- Job: close the base of a bench robot hand from below and hold its three circuit boards upright. Two a year, indoors.
- Datum: vertical axis, bench at z = 0.
- Base: inside radius 76; four bosses end at z 5.4 on radius 70 at 0/90/180/270°, with 2.3 mm pilot holes. Four 15 mm bolt bosses on radius 70 at 45° between them reach down to z 0.4.
- The boards go in with the part, from below, through a hole of radius 39.2 at z 36 to 40. A servo hangs at z 151.4.
- Eight rubber feet, 3 mm high, on radius 69, carry the whole 1.9 kg.
- Controller, back at y -10.5: holes (x, z) at (-24.2, 67), (24.1, 68.3), (-19.1, 119.1), (8.8, 119.1); no room for a screw head at the second.
- Converter, same plane: (-4, 14.5), (-20, 42.5); it needs cooling air.
- Power board, back at y 2.2: x ±31, z 69 and 145.

One PLA print carries everything, so the boards can be wired on the bench and pushed in together. The disc is 2.4 mm thick with a radius of 75.7 mm, and is notched round the four bolt bosses with 0.6 mm to spare.

The upright plate is 68 mm wide and 4.5 mm thick. Its rear corners lie 38.7 mm from the axis, so they pass the 39.2 mm hole with 0.5 mm left. Two 2 mm gussets brace it to the disc.

It prints with the disc on the bed, so everything on the plate has to grow out of a vertical wall. The six standoffs are cones, the four pillars for the power board have 45° undersides, and the plate's opening has a 45° roof. None needs support. The controller's second hole gets a standoff without a screw. The socket's first pin is only 3.5 mm above that hole's centre: its soldered tail stands about 1.5 mm out of the board's back, where a whole cone's radius is already 4 mm, and would hold the board off by about 0.8 mm. So this cone is cut off flat 2 mm above its centre, 1.5 mm short of the pin's middle; the cut faces up and needs no support. Seven slots in the disc let air in to the converter.

CAD program (FreeCAD, mm):

```python
"""Floor. Closes the base and carries the three boards up into the forearm.."""

import math
import FreeCAD as App
import Part
from FreeCAD import Vector

PLAY = 0.3  # a side, between prints that slide
ST29_CLEAR = 3.2
ST29_PILOT = 2.3
QUARTERS, DIAGONALS = (0, 90, 180, 270), (45, 135, 225, 315)
FOOT_H = 3.0
BASE_R = 78.0
FLOOR_R, FLOOR_T, FLOOR_CIRCLE = 75.7, 2.4, 70.0
MOUNT_CIRCLE = 70.0
MOUNT_BOSS = 15.0
PLATE_Y, PLATE_T, PLATE_W, PLATE_TOP, STANDOFF, PILLAR_W = -14.0, 4.5, 68.0, 148.0, 3.5, 6.0
PCB_T = 1.6
UNO_W = 53.4
UNO_Z = 53.0
UNO_HOLES = [(14.0, 2.5), (15.3, 50.8), (66.1, 7.6), (66.1, 35.5)]  # Arduino Uno R3 pattern
UNO_SCREWS = [UNO_HOLES[0], *UNO_HOLES[2:]]  # a socket leaves no room for a head at the second hole: the board only rests there
UNO_SOCKET_H = 8.5
PIN_SPACER = 2.6
BUCK_X = -12.0
BUCK_Z = 28.5
BUCK_HOLES = [(-14, 8), (14, -8)]
POWER_Z = 107.0
POWER_HOLES = [(x, y) for x in (-31, 31) for y in (-38, 38)]
X, Y, Z = Vector(1, 0, 0), Vector(0, 1, 0), Vector(0, 0, 1)


def polar(r, angle):
    return r * math.cos(math.radians(angle)), r * math.sin(math.radians(angle))


def slab(points, way):
    """Extrudes a closed outline along a vector."""
    return Part.Face(Part.makePolygon(points + points[:1])).extrude(way)


def block(xs, ys, zs):
    return Part.makeBox(xs[1] - xs[0], ys[1] - ys[0], zs[1] - zs[0], Vector(xs[0], ys[0], zs[0]))


def lobe(r, near, far):
    """A slot along x, round at its near end."""
    a, b, c, d = Vector(far, -r, FOOT_H), Vector(near, -r, FOOT_H), Vector(near, r, FOOT_H), Vector(far, r, FOOT_H)
    wire = Part.Wire([
        Part.LineSegment(a, b).toShape(),
        Part.Arc(b, Vector(near - r, 0, FOOT_H), c).toShape(),
        Part.LineSegment(c, d).toShape(),
        Part.LineSegment(d, a).toShape(),
    ])
    return Part.Face(wire).extrude(Z * FLOOR_T)


POWER_Y = PLATE_Y + STANDOFF + PCB_T + UNO_SOCKET_H + PIN_SPACER


def uno(at):
    return Vector(-UNO_W / 2 + at[1], PLATE_Y + STANDOFF, UNO_Z + at[0])


def buck(at):
    return Vector(BUCK_X + at[1], PLATE_Y + STANDOFF, BUCK_Z + at[0])


def power(at):
    return Vector(-at[0], POWER_Y, POWER_Z + at[1])


STANDOFFS = [place(at) for place, holes in ((uno, UNO_HOLES), (buck, BUCK_HOLES)) for at in holes]
BOARD_SCREWS = [place(at)
                for place, holes in ((uno, UNO_SCREWS), (buck, BUCK_HOLES), (power, POWER_HOLES)) for at in holes]

p = Part.makeCylinder(FLOOR_R, FLOOR_T, Vector(0, 0, FOOT_H))
room = lobe(MOUNT_BOSS / 2 + 2 * PLAY, MOUNT_CIRCLE, BASE_R)
for a in DIAGONALS:
    p = p.cut(room.rotated(Vector(0, 0, 0), Z, a))

plate = [block((-PLATE_W / 2, PLATE_W / 2), (PLATE_Y - PLATE_T, PLATE_Y), (FOOT_H, PLATE_TOP))]
for x in (-PLATE_W / 2, PLATE_W / 2 - 2):
    points = [(PLATE_Y - 16, FOOT_H), (PLATE_Y + 16, FOOT_H), (PLATE_Y, 45), (PLATE_Y - PLATE_T, 35)]
    plate.append(slab([Vector(x, y, z) for y, z in points], X * 2))
p = p.multiFuse(plate).removeSplitter()

window = [(-14, 72), (14, 72), (14, 100), (0, 114), (-14, 100)]
p = p.cut(slab([Vector(x, PLATE_Y, z) for x, z in window], Y * -PLATE_T))

p = p.multiFuse([Part.makeCone(2.5 + STANDOFF, 2.5, STANDOFF, at - Y * STANDOFF, Y) for at in STANDOFFS]).removeSplitter()

# the controller's second standoff is cut flat under the socket's first pin, before the pillar beside it is there
at = STANDOFFS[1]
p = p.cut(block((at.x - 6.5, at.x + 6.5), (PLATE_Y, PLATE_Y + STANDOFF), (at.z + 2, at.z + 7)))

pillars = []
for x, y in POWER_HOLES:  # pillars for the power board, either side of the controller
    low, high = POWER_Z + y - PILLAR_W / 2, POWER_Z + y + PILLAR_W / 2
    points = [(PLATE_Y, low - POWER_Y + PLATE_Y), (POWER_Y, low), (POWER_Y, high), (PLATE_Y, high)]
    pillars.append(slab([Vector(x - PILLAR_W / 2, v, w) for v, w in points], X * PILLAR_W))
p = p.multiFuse(pillars).removeSplitter()

holes = [Part.makeCylinder(ST29_PILOT / 2, 10, at, Vector(0, -1, 0)) for at in BOARD_SCREWS]
for a in QUARTERS:
    holes.append(Part.makeCylinder(ST29_CLEAR / 2, FLOOR_T, Vector(*polar(FLOOR_CIRCLE, a), FOOT_H)))
for x in range(-24, 25, 8):  # air for the converter
    holes.append(block((x - 1.5, x + 1.5), (10, 34), (FOOT_H, FOOT_H + FLOOR_T)))
for hole in holes:
    p = p.cut(hole)

result = p.removeSplitter()
Part.show(result)
```
